In a collaborative robot arm, this piece turns the line of the arm by 90° between the elbow joint and the forearm. Datum: the joint's coupling plane, z = 0, with the joint on the +z side. The joint enters with a spigot 103.9 mm across and 11 mm long, which has eight radial M4 threads at z = -6: one at 30° from x, out of step, and seven from 67.5° to 337.5° in steps of 45°. A split cover ring, 114 mm inside and 12 mm wide, hides the screws. The forearm tube, 75 mm outside and bored to 70.6 mm, starts at x = 67 and runs along x at z = -56.5. It has a 4 mm pin hole 11 mm from its end, on the +z side. Supply wires pass from joint to tube. When the joint's brake catches, 202 N m act about z. People may touch the arm. 30 a year.

The shape is a hollow quarter bend with a socket at one end and a lap for the tube at the other. For 30 a year it is milled from 6061 billet. Socket and lap are cut while the block is still square, so that they stand true to each other, and the bend follows from both halves.

Outside, round sections shrink from 117 to 76 mm, so joint and forearm run into each other with no edge but a 0.5 mm step at the tube. The step's corner is drawn square; as people may touch it, it must get a 0.3 mm chamfer. Inside, stepped pockets from 100 down to 48 mm follow the bend and meet a 61 mm bore from the tube's end. This makes way for the wires and saves weight.

Eight screws share the torque: 202 / 0.052 / 8 = 486 N each. The tube is bonded on a lap 70.5 mm across and 22 mm long, and a 4 mm pin sets its angle. Bending gives about 13 MPa in the lap.

The part in CadQuery (millimetres):

```python
"""Elbow."""

import math
import cadquery as cq

BOARD_SIDE = None
WRIST_SIDE = 109.15
LARGE_PORT, LARGE_SOCKET_D, LARGE_SPIGOT, LARGE_SPIGOT_L, LARGE_SCREW = 71, 117, 104, 11, 4
SMALL_CROSS, SMALL_PORT = 46.5, 48.15
SLIDE_T = 1.5
COUPLING_TURNS = (30, *(22.5 + 45 * k for k in range(1, 8)))  # the first screw is out of step: a module fits one way only
SPIGOT_FIT = 0.1
LEAD = 0.5
SLIDE_W = LARGE_SPIGOT_L + 1
RECESS_D = LARGE_SOCKET_D - 2 * SLIDE_T
FORE_TUBE = (75, 2.5)
TUBE_LAP = 22
TUBE_SKIM, TUBE_PIN = 0.3, (4, 6)  # bored out of the tubes' ends; the pin that sets each lap's angle
FOREARM_Y = WRIST_SIDE - SMALL_PORT - SMALL_CROSS
ELBOW_DROP, ELBOW_REACH, ELBOW_SECTIONS = LARGE_PORT - FOREARM_Y, 67, (117, 113, 100, 84, 76)
ELBOW_POCKETS, ELBOW_BORE = ((100, 0, -38), (88, 4, -54), (72, 9, -68), (48, 15, -80)), (61, 18)  # diameter, x, floor; diameter, x of the floor
CLEAR = {3: 3.4, 4: 4.5, 5: 5.5, 6: 6.6, 8: 9, 10: 11}


def lap_radius(tube):
    return tube[0] / 2 - tube[1] + TUBE_SKIM - SPIGOT_FIT / 2


def elbow_bend():
    """A quarter turn that narrows from the joint's diameter to the forearm's."""
    steps, hub = len(ELBOW_SECTIONS) - 1, cq.Vector(ELBOW_REACH - 2, 0, -SLIDE_W)  # the sections fan out round the hub
    throat = hub.x - ELBOW_SECTIONS[0] / 2  # radius of the inner corner
    angles = [math.radians(90 * k / steps) for k in range(steps + 1)]
    ways = [cq.Vector(-math.cos(a), 0, -math.sin(a)) for a in angles]
    sections = [
        cq.Workplane(cq.Plane(hub + way * (throat + d / 2), way * -1, way.cross(cq.Vector(0, 1, 0)))).circle(d / 2).val()
        for way, d in zip(ways, ELBOW_SECTIONS)
    ]
    path = cq.Edge.makeThreePointArc(*(hub + way * throat for way in ways[::steps // 2]))
    return cq.Workplane(obj=cq.Solid.sweep_multi(sections, path))


def elbow_skin():
    mouth = cq.Workplane("YZ", origin=(ELBOW_REACH - 2, 0, -ELBOW_DROP))
    return (
        elbow_bend()
        .union(cq.Workplane("XY").circle(RECESS_D / 2).extrude(-SLIDE_W))
        .union(mouth.circle(ELBOW_SECTIONS[-1] / 2).extrude(2))
        .union(mouth.circle(lap_radius(FORE_TUBE)).extrude(TUBE_LAP + 2))
    )


def socket_cuts(body):
    """The bore for a spigot and the countersunk screw holes."""
    r = LARGE_SPIGOT / 2
    bore = (
        cq.Workplane("XZ")
        .polyline([(0, 1), (r + LEAD, 1), (r + LEAD, 0), (r, -LEAD), (r, -LARGE_SPIGOT_L - 0.5), (0, -LARGE_SPIGOT_L - 0.5)])
        .close()
        .revolve(360, (0, 0, 0), (0, 1, 0))
    )
    body = body.cut(bore)
    head, hole = 1.12 * LARGE_SCREW, CLEAR[LARGE_SCREW] / 2
    sink = (
        cq.Workplane("XZ", origin=((RECESS_D - 0.6) / 2, 0, -SLIDE_W / 2))
        .polyline([(1, 0), (1, head + 1), (hole - head, hole), (-8, hole), (-8, 0)])
        .close()
        .revolve(360, (0, 0, 0), (1, 0, 0))
    )
    for turn in COUPLING_TURNS:
        body = body.cut(sink.rotate((0, 0, 0), (0, 0, 1), turn))
    return body


elbow = elbow_skin().faces(">X").edges().chamfer(1)
for d, x, floor in ELBOW_POCKETS:
    elbow = elbow.cut(cq.Workplane("XY", origin=(x, 0, 1)).circle(d / 2).extrude(floor - 1))
elbow = elbow.cut(
    cq.Workplane("YZ", origin=(ELBOW_BORE[1], 0, -ELBOW_DROP))
    .circle(ELBOW_BORE[0] / 2)
    .extrude(ELBOW_REACH + TUBE_LAP - ELBOW_BORE[1] + 1)
)
# on the tube's skin, on the side toward the joint (+z), halfway up the lap
elbow = elbow.cut(
    cq.Workplane("XY", origin=(ELBOW_REACH + TUBE_LAP / 2, 0, FORE_TUBE[0] / 2 - ELBOW_DROP + 1))
    .circle(TUBE_PIN[0] / 2)
    .extrude(-10)
)
elbow = socket_cuts(elbow)

result = elbow
```
